At the end of each arm of a drone a motor stands on a round tube. This part is the upper half of the mount between them; a lower half closes it from below.
- Tube: 16 mm outside, 1 mm wall, with a 3 mm hole in its top on the motor's axis.
- Above: a flat disc, 39 mm across, whose underside lies 11.5 mm over the tube's axis. The heads of the motor's four M3 button screws, 5.7 mm across, hang 1.65 mm below it. They lie on the diagonals, two 9.5 mm and two 12.5 mm from the motor's axis.
- Two M3 screws pass vertically through disc and both halves, 15.5 mm either side of the tube's axis. Their lock nuts are tightened to 0.15 N m over their drag and no more, which puts a pull of about 250 N in each screw.
- The screws must squeeze the tube, so the halves may never meet.
- The motor must stay upright within 1 degree, even before the screws are tight.
- Loads: 14.4 N of thrust upward, and 0.3 N m about the motor's axis.
- Outdoor use. 2,400 a year.

At 2,400 a year a mould pays, and glass-filled nylon, PA6-GF30, suits a small stressed clamp. The outline is the disc's own 39 mm circle, with 1 degree of draft.

The underside stops 0.3 mm above the tube's axis. With a lower half that does the same, a 0.6 mm slit stays open and the screws' pull goes into the tube. Outside two narrow lands the cheeks slope upward.

A solid block would sink as it cools, so it is hollowed from the top to walls of about 2 mm. The hollow also takes the heads of the motor's screws, which clear the skin over the tube by at least 0.5 mm. Bosses 6.6 mm wide stay round the 3.3 mm screw holes and carry the pull up to the disc.

A 2.8 mm pip stands 0.9 mm into the tube's hole. Its 0.1 mm of play at 8 mm radius lets the motor lean only 0.7 degrees.

CAD program (CadQuery, mm):

```python
"""Upper saddle."""

import math
import cadquery as cq

M3_CLEAR = 3.3
TUBE_D = 16
CLAMP_SLIT = 0.6
PIP_D = 2.8
PIP_H = 0.9
DRAFT = 1
MOUNT_D, MOUNT_PITCH, MOUNT_WALL, MOUNT_BOSS = 39, 31, 2, 6.6
SADDLE_UP = 11.5
SADDLE_LAND = 9.2
CHEEK_UP = 7.5


def flipped(points):
    return [(-x, y) for x, y in points]


def saddle_room(height, cheek):
    """The core of a saddle: it leaves an even skin on the seat and cheeks, and a boss round each screw."""
    rise = (cheek - CLAMP_SLIT / 2) / (MOUNT_D / 2 - SADDLE_LAND)
    skin = CLAMP_SLIT / 2 + MOUNT_WALL * math.hypot(1, rise)
    top = cq.Workplane("XY", origin=(0, 0, height))
    room = top.circle(MOUNT_D / 2 - MOUNT_WALL).extrude(-height, taper=DRAFT)
    cheeks = (
        cq.Workplane("YZ")
        .polyline([(-MOUNT_D / 2, -1), (MOUNT_D / 2, -1), (MOUNT_D / 2, cheek - CLAMP_SLIT / 2 + skin), (SADDLE_LAND + 2, skin + 2 * rise), (0, skin + 2 * rise),
                   (-SADDLE_LAND - 2, skin + 2 * rise), (-MOUNT_D / 2, cheek - CLAMP_SLIT / 2 + skin)])
        .close()
        .extrude(MOUNT_D, both=True)
    )
    seat = cq.Workplane("YZ").circle(TUBE_D / 2 + MOUNT_WALL).extrude(MOUNT_D, both=True)
    bosses = (
        cq.Workplane("XY", origin=(0, 0, height))
        .rarray(1, MOUNT_PITCH + 4, 1, 2)
        .slot2D(4 + MOUNT_BOSS, MOUNT_BOSS, 90)
        .extrude(-height, taper=-DRAFT)
    )
    return room.cut(cheeks).cut(seat).cut(bosses)


height = SADDLE_UP
cheek = CHEEK_UP

relief = [(SADDLE_LAND, -1), (MOUNT_D / 2 + 1, -1), (MOUNT_D / 2 + 1, cheek), (MOUNT_D / 2, cheek), (SADDLE_LAND, CLAMP_SLIT / 2)]
tube = (
    cq.Workplane("YZ")
    .circle(TUBE_D / 2)
    .polyline(relief).close()
    .polyline(flipped(relief)[::-1]).close()
    .extrude(MOUNT_D, both=True)
)
pip = cq.Workplane("XY", origin=(0, 0, TUBE_D / 2 - PIP_H)).circle(PIP_D / 2).extrude(2 * PIP_H)
screws = cq.Workplane("XY").rarray(1, MOUNT_PITCH, 1, 2).circle(M3_CLEAR / 2).extrude(height)

half = (
    cq.Workplane("XY", origin=(0, 0, height))
    .circle(MOUNT_D / 2)
    .extrude(CLAMP_SLIT / 2 - height, taper=DRAFT)
    .cut(tube)
    .cut(saddle_room(height, cheek))
    .union(pip)
    .cut(screws)
)

result = half
```
